Trays and covers of a driverless vehicle are screwed down onto frames of square steel tube. The tube's wall is too thin to hold the screws, so each screw point needs a proper thread.

- Tube: 25 × 25 mm, 3 mm wall, mild steel, drilled 14.25 mm through both walls at each point.
- Screws: M6, entering from the top face and reaching up to 11.5 mm below it.
- The mating parts lie flat on the tube, so nothing may stand above its faces.
- Thread positions must be true after the frame has been welded.
- The frame is powder coated and used indoors.
- 2,400 a year.

Three millimetres of wall give an M6 screw only three turns. A slug through the whole tube gives it thread for its full reach, and can be welded to both walls, so that they share the screw's pull and keep the slug from tilting. The screw ends inside the slug, so tightening it doesn't squeeze the tube.

It is turned from S235 bar, which welds to the tube without trouble. At 14 mm diameter it drops into the 14.25 mm hole, and its 25 mm length ends level with both faces. A 2 mm chamfer at each end makes the groove for the weld, so that the bead can be ground flush and still hold.

The 6 mm bore runs right through and leaves a 4 mm wall. It is drilled and tapped only after welding, through a jig, because weld shrinkage would carry a finished thread out of place.

The part in FreeCAD (millimetres):

```python
"""Weld bush. Gives a square tube a full M6 thread; the weld fills its chamfers and is ground flush, and then it is drilled and tapped through a jig."""

import FreeCAD as App
import Part
from FreeCAD import Vector
import math

TUBE = 25
WELD_BUSH_D = 14


def broken(points):
    """The corners of a turned profile; a third number is the size of a chamfer."""
    out = []
    for before, p, after in zip(points[-1:] + points, points, points[1:] + points[:1]):
        out += [tuple(a + (b - a) * p[2] / math.dist(p[:2], q[:2]) for a, b in zip(p[:2], q[:2])) for q in (before, after)] if len(p) > 2 else [p]
    return out


def profile(points):
    corners = [Vector(x, 0, z) for x, z in broken(points)]
    return Part.Face(Part.makePolygon(corners + corners[:1]))


WELD_BUSH = [(3, -TUBE), (WELD_BUSH_D / 2, -TUBE, 2), (WELD_BUSH_D / 2, 0, 2), (3, 0)]

bush = profile(WELD_BUSH).revolve(Vector(0, 0, 0), Vector(0, 0, 1), 360)

result = bush
Part.show(result)
```
